Design the wheel that drives the track chain of a washed-down crawler at 7 m/min from a shaft turning at about 28 rpm, with 10 N m at the peak; 400 are needed a year. The chain is 08B (pitch 12.7, rollers 8.51, 7.75 mm between inner plates), and its middle runs 3.6 mm outside the shaft's shoulder, beyond which the 12 mm shaft goes on for 14 mm, with an M4 thread in its end and a 4 × 4 × 12 key from 1 to 13 mm whose top is 7.5 mm from the axis. A side plate with a 15 mm hole on the shaft's axis stands 17.6 mm outside the shoulder, and behind the wheel four M4 screws with 8 mm washers, 90° apart at a radius of 23.5 mm, must come out with the wheel in place.

At 28 rpm, 7 m/min needs 7,000 / (28 × 12.7) = 19.7, so 20 teeth. The pitch radius is 40.6 mm and the peak chain pull 246 N. The teeth are 7.2 mm wide, to run freely between the inner plates, and bevelled on both faces to guide the chain on.

The hub is 28 mm across and covers the whole key. At 14.4 mm it is 0.4 longer than the shaft end, so a washer under the end screw clamps it to the shoulder. The key carries 10 / 0.006 = 1.7 kN, about 113 MPa on the keyway's flank.

Eight 15 mm holes at the screws' radius let key, screw and washer through; all four screws line up at once, every eighth of a turn. Webs of 3 mm remain between them.

It is turned from 303 stainless, which stands the wash, then the teeth and holes are milled and the keyway broached.

The model, in FreeCAD:

```python
"""Sprocket."""

import math
import FreeCAD as App
import Part
from FreeCAD import Vector

LEAD_IN = 0.5
CHAIN_PITCH = 12.7
ROLLER_D = 8.51
TEETH, TOOTH_W, TOOTH_PLAY, SPROCKET_D = 20, 7.2, 0.15, 86
SPROCKET_HUB_D = 28
SPROCKET_L = 14.4
SPROCKET_HOLES, SPROCKET_HOLE_D, BOLT_CIRCLE_R = 8, 15, 23.5  # the four M4 screws behind the wheel are reached, and come out, through these holes
AXLE_END_D = 12
KEY_W = 4
KEYWAY_TOP = 7.8
C = LEAD_IN
SPROCKET_SKIN = [(SPROCKET_D - 8, 0), (SPROCKET_D, 1), (SPROCKET_D, TOOTH_W - 1), (SPROCKET_D - 8, TOOTH_W), (SPROCKET_HUB_D, TOOTH_W), (SPROCKET_HUB_D, SPROCKET_L - C), (SPROCKET_HUB_D - 2 * C, SPROCKET_L)]
SPROCKET_BORE = [(AXLE_END_D + C, 0), (AXLE_END_D, C / 2), (AXLE_END_D, SPROCKET_L)]


def half_section(skin, bore):
    """The section of a turned piece, ready to be revolved about z."""
    points = [Vector(d / 2, 0, z) for d, z in skin + bore[::-1]]
    return Part.Face(Part.makePolygon(points + points[:1]))


def pitch_radius(teeth):
    return CHAIN_PITCH / 2 / math.sin(math.pi / teeth)


def turned(p, angle):
    """A point turned about z."""
    return App.Rotation(Vector(0, 0, 1), angle).multVec(p)


def toothed(teeth, d, play):
    """A chain wheel's outline: a roller seat, and two flanks struck from the neighbouring seats."""
    seat, step = ROLLER_D / 2 + play, 360 / teeth
    here = Vector(pitch_radius(teeth), 0, 0)
    beside = turned(here, step)
    flank, reach = CHAIN_PITCH - seat, d / 2 + 0.3
    foot = here + (beside - here).normalize() * seat
    spread = math.degrees(math.acos((reach ** 2 + here.Length ** 2 - flank ** 2) / (2 * reach * here.Length)))
    tip = turned(Vector(reach, 0, 0), step - spread)
    middle = beside + ((foot + tip) * 0.5 - beside).normalize() * flank
    edges = []
    for k in range(teeth):
        at = lambda p, flip=1: turned(Vector(p.x, flip * p.y, 0), k * step)
        edges += [
            Part.Arc(at(tip, -1), at(middle, -1), at(foot, -1)).toShape(),
            Part.Arc(at(foot, -1), at(here - Vector(seat, 0, 0)), at(foot)).toShape(),
            Part.Arc(at(foot), at(middle), at(tip)).toShape(),
            Part.LineSegment(at(tip), turned(at(tip, -1), step)).toShape(),
        ]
    return Part.Face(Part.Wire(edges))


sprocket = half_section(SPROCKET_SKIN, SPROCKET_BORE).revolve(Vector(0, 0, 0), Vector(0, 0, 1), 360)
sprocket = sprocket.common(toothed(TEETH, SPROCKET_D, TOOTH_PLAY).extrude(Vector(0, 0, SPROCKET_L)))
for k in range(SPROCKET_HOLES):
    centre = turned(Vector(BOLT_CIRCLE_R, 0, 0), k * 360 / SPROCKET_HOLES)
    sprocket = sprocket.cut(Part.makeCylinder(SPROCKET_HOLE_D / 2, SPROCKET_L, centre))
sprocket = sprocket.cut(Part.makeBox(KEYWAY_TOP, KEY_W, SPROCKET_L, Vector(0, -KEY_W / 2, 0)))

result = sprocket
Part.show(result)
```
